This part holds an ultrasonic module upright on a small servo, which swings it 90 degrees each way. Datum: the servo's axis, at the top face of its horn.

**Below.** The horn's arm runs across the car, with 1.5 mm pilot holes 5.5, 8 and 10.5 mm from the axis on both sides. An M2 screw enters the axis. Stall torque is 0.13 N m.

**Above.** The module's board is 45 x 20 mm, centred 49 mm up, with 1.8 mm holes on a 42 x 17 mm pattern. It looks forward through two cans, 16 mm in diameter and 26 mm apart. On the same face are a crystal, 10.2 x 3.8 x 3.6 mm, 7.5 mm above centre, and four solder joints at 2.54 mm pitch, 8.5 mm below it.

**Around.** Circuit boards stand 25 mm behind the axis, up to 22 mm high. The sockets and terminals on them, 26 mm behind the axis, reach 32 mm.

1,000 a year, no moulds.

An L-shaped sheet does the job: a foot on the horn and a face for the module. Acrylic 2.5 mm thick is light and insulates, so the board can lie flat against its back. It is laser-cut and bent hot over a form at 2.5 mm inside radius, which needs no mould.

- The face is 54.5 mm wide at the module. Turned sideways, that half-width of 27 mm would strike the boards 25 mm away, so the neck is only 24 mm wide up to 20.5 mm and widens above. It reaches full width only at 37 mm, over the sockets and terminals; at their top, 32 mm up, its half-width is 23 mm and they are 26 mm away.
- The cans pass through 18 mm holes, 1 mm clear all round. An opening that runs into both holes clears the crystal, which is taller than the sheet is thick, and a slot clears the solder joints.
- A centre screw alone could let the foot slip round. A second screw, 8 mm out, keys it to the horn and takes 0.13 / 0.008 = 16 N at stall.

CAD program (FreeCAD, mm):

```python
"""Sensor bracket."""

import math

import FreeCAD as App
import Part
from FreeCAD import Vector

SIDES = (-1, 1)  # right, left
HORN_HOLE_YS = (5.5, 8, 10.5)
ACRYLIC, BRACKET_BEND_R, BRACKET_X = 2.5, 2.5, 13.1
NECK_W, HEAD_W, CREST_W = 24, 54.5, 32.5
NECK_TOP, CHEEK_BOTTOM, CHEEK_TOP, CREST = 20.5, 37, 58.3, 67
NECK_SLOT_Y, NECK_SLOT_W, NECK_SLOT_ZS = 4.7, 4, (22, 35)
FOOT_BACK, FOOT_HOLE_Y, FOOT_HOLE, FOOT_SLOT = 11, HORN_HOLE_YS[1], 2.6, (5, 2.6, 16)
KEY_HOLE = 2.1  # the left hole fits the screw that keys the foot to the horn
TAIL_SLOT = (11.5, 3)  # clears the solder joints of the module's header
EYE_Z, EYE_HOLE, BROW_W, BROW_TOP = 49.2, 18, 15, 62.7
SONAR_HOLES = (42, 17)
TRANSDUCER_PITCH = 26
SONAR_PIN_Y = -8.5
BRACKET_FOLD = ACRYLIC + BRACKET_BEND_R
FOOT_FRONT = BRACKET_X - BRACKET_FOLD


def line(a, b):
    return Part.LineSegment(a, b).toShape()


def arc(a, b, c):
    return Part.Arc(a, b, c).toShape()


def disc(x, y, radius):
    return Part.Face(Part.Wire(Part.makeCircle(radius, Vector(x, y, 0))))


def rounded_polygon(points, radii):
    """A face in x and y, each corner rounded to its radius (0 keeps it sharp)."""
    points = [Vector(x, y, 0) for x, y in points]
    corners = []
    for i, (p, r) in enumerate(zip(points, radii)):
        if not r:
            corners.append((p,))
            continue
        u = (points[i - 1] - p).normalize()
        v = (points[(i + 1) % len(points)] - p).normalize()
        half = u.getAngle(v) / 2
        setback = r / math.tan(half)
        middle = p + (u + v).normalize() * (r / math.sin(half) - r)
        corners.append((p + u * setback, middle, p + v * setback))
    edges = []
    for i, corner in enumerate(corners):
        if len(corner) == 3:
            edges.append(arc(*corner))
        edges.append(line(corner[-1], corners[(i + 1) % len(corners)][0]))
    return Part.Face(Part.Wire(edges))


def rounded_rectangle(x, y, width, height, radius):
    w, h = width / 2, height / 2
    return rounded_polygon([(x - w, y - h), (x + w, y - h), (x + w, y + h), (x - w, y + h)], [radius] * 4)


def foot_sketch():
    """The bracket's foot in x and y."""
    centre = NECK_W / 2 - FOOT_BACK
    a, b = Vector(centre, -NECK_W / 2, 0), Vector(FOOT_FRONT, -NECK_W / 2, 0)
    c, d = Vector(FOOT_FRONT, NECK_W / 2, 0), Vector(centre, NECK_W / 2, 0)
    foot = Part.Face(Part.Wire([line(a, b), line(b, c), line(c, d), arc(d, Vector(-FOOT_BACK, 0, 0), a)]))
    holes = [disc(0, 0, 1.2)]
    for s, d in zip(SIDES, (FOOT_HOLE, KEY_HOLE)):
        holes.append(disc(0, s * FOOT_HOLE_Y, d / 2))
    holes.append(rounded_rectangle(FOOT_SLOT[0], 0, *FOOT_SLOT[1:], 0.5))
    return foot.cut(holes)


def face_sketch():
    """The bracket's upright in y and z, cut for an HC-SR04."""
    edge = [(NECK_W / 2, BRACKET_FOLD), (NECK_W / 2, NECK_TOP), (HEAD_W / 2, CHEEK_BOTTOM), (HEAD_W / 2, CHEEK_TOP), (CREST_W / 2, CREST)]
    outline = edge + [(-y, z) for y, z in edge[::-1]]
    face = rounded_polygon(outline, [1 if z > BRACKET_FOLD + 1 else 0 for y, z in outline])
    holes = []
    for s in SIDES:
        holes.append(disc(s * TRANSDUCER_PITCH / 2, EYE_Z, EYE_HOLE / 2))
        for t in SIDES:
            holes.append(disc(s * SONAR_HOLES[0] / 2, EYE_Z + t * SONAR_HOLES[1] / 2, 1))

    z, r = EYE_Z + SONAR_PIN_Y, TAIL_SLOT[1] / 2
    end = TAIL_SLOT[0] / 2
    a, b = Vector(r - end, z - r, 0), Vector(end - r, z - r, 0)
    c, d = Vector(end - r, z + r, 0), Vector(r - end, z + r, 0)
    holes.append(Part.Face(Part.Wire([line(a, b), arc(b, Vector(end, z, 0), c), line(c, d), arc(d, Vector(-end, z, 0), a)])))

    holes.append(rounded_rectangle(0, BROW_TOP - 9 / 2, BROW_W, 9, 4))  # clears the crystal
    for s in SIDES:
        holes.append(rounded_rectangle(s * NECK_SLOT_Y, sum(NECK_SLOT_ZS) / 2, NECK_SLOT_W, NECK_SLOT_ZS[1] - NECK_SLOT_ZS[0], 0.6))
    return face.cut(holes)


def fold_point(radius, degrees):
    """A point on the fold's section, turned from straight down towards the front."""
    a = math.radians(degrees)
    return Vector(FOOT_FRONT + radius * math.sin(a), -NECK_W / 2, BRACKET_FOLD - radius * math.cos(a))


foot = foot_sketch().extrude(Vector(0, 0, ACRYLIC))

outer = [fold_point(BRACKET_FOLD, a) for a in (0, 45, 90)]
inner = [fold_point(BRACKET_BEND_R, a) for a in (90, 45, 0)]
section = Part.Wire([arc(*outer), line(outer[-1], inner[0]), arc(*inner), line(inner[-1], outer[0])])
fold = Part.Face(section).extrude(Vector(0, NECK_W, 0))

face = face_sketch().extrude(Vector(0, 0, ACRYLIC))
# x to y, y to z, z to x
upright = App.Placement(Vector(BRACKET_X - ACRYLIC, 0, 0), App.Rotation(Vector(1, 1, 1), 120))
face = face.transformed(upright.toMatrix())

bracket = foot.fuse([fold, face]).removeSplitter()

result = bracket
Part.show(result)
```
